A wire spool rides on a welding robot's turret, beside a short steel post. This part bridges the gap from the post to the round steel plate that the spool's spindle is mounted on.

Take the outer face of the post and its lower end as datum.
- Post: square tube, 25 mm wide and 150 high, mild steel.
- Spindle plate: 120 mm across, mild steel, upright. Its back is 67.4 mm out from the post's face and its centre 166 mm up.
- Full spool, guard and spindle: 15 kg, with the centre of mass 135 mm out from the post's face.
- An emergency stop of the waist throws the same 150 N sideways.

It sees spatter and shop air. Make it for 300 robots a year, with no tooling.

The spool sits higher than the post's top, so the bridge has to climb as it goes out. A flat four-sided plate standing on edge does that. It is laser cut from 6 mm S235 and welded to post and spindle plate, then coated with them.

On the post it stands from 53 to 144 mm up, which gives a 91 mm weld and leaves 6 mm to the tube's end. On the spindle plate the edge runs from 124 to 206 mm, nearly centred on the spool's axis.

Weight hardly loads it: 150 N × 135 mm / (6 × 91² / 6 mm³) = 2.4 MPa. The sideways throw is what sets the thickness, since it bends the plate across its 6 mm: 20 N m / (91 × 6² / 6 mm³) = 37 MPa at the post. The spool's axis is 68 mm above the middle of that weld, so the throw also twists the plate: 150 N × 68 mm / (91 × 6² / 3 mm³) = 9 MPa of shear. Together they make √(37² + 3 × 9²) = 40 MPa at the post. That is low for mild steel and leaves room for the welds and for fatigue.

The part in OpenSCAD (millimetres):

```openscad
// Spool arm, drawn lying flat: x runs out from the post, y runs up it. The post's outer face is at x = 120.5 and its lower end at y = 222.

$fn = 96;

post_y = 108;
spool_at_y = 194;
post_tube_w = 25;
spool_plate_t = 6;
plate_back = spool_plate_t + 0.1;  // behind the guard, with its coat of powder

post_face = post_y + post_tube_w / 2;
plate_face = spool_at_y - plate_back;
spool_arm = [[post_face, 275], [plate_face, 346], [plate_face, 428], [post_face, 366]];

linear_extrude(spool_plate_t)
    polygon(spool_arm);
```
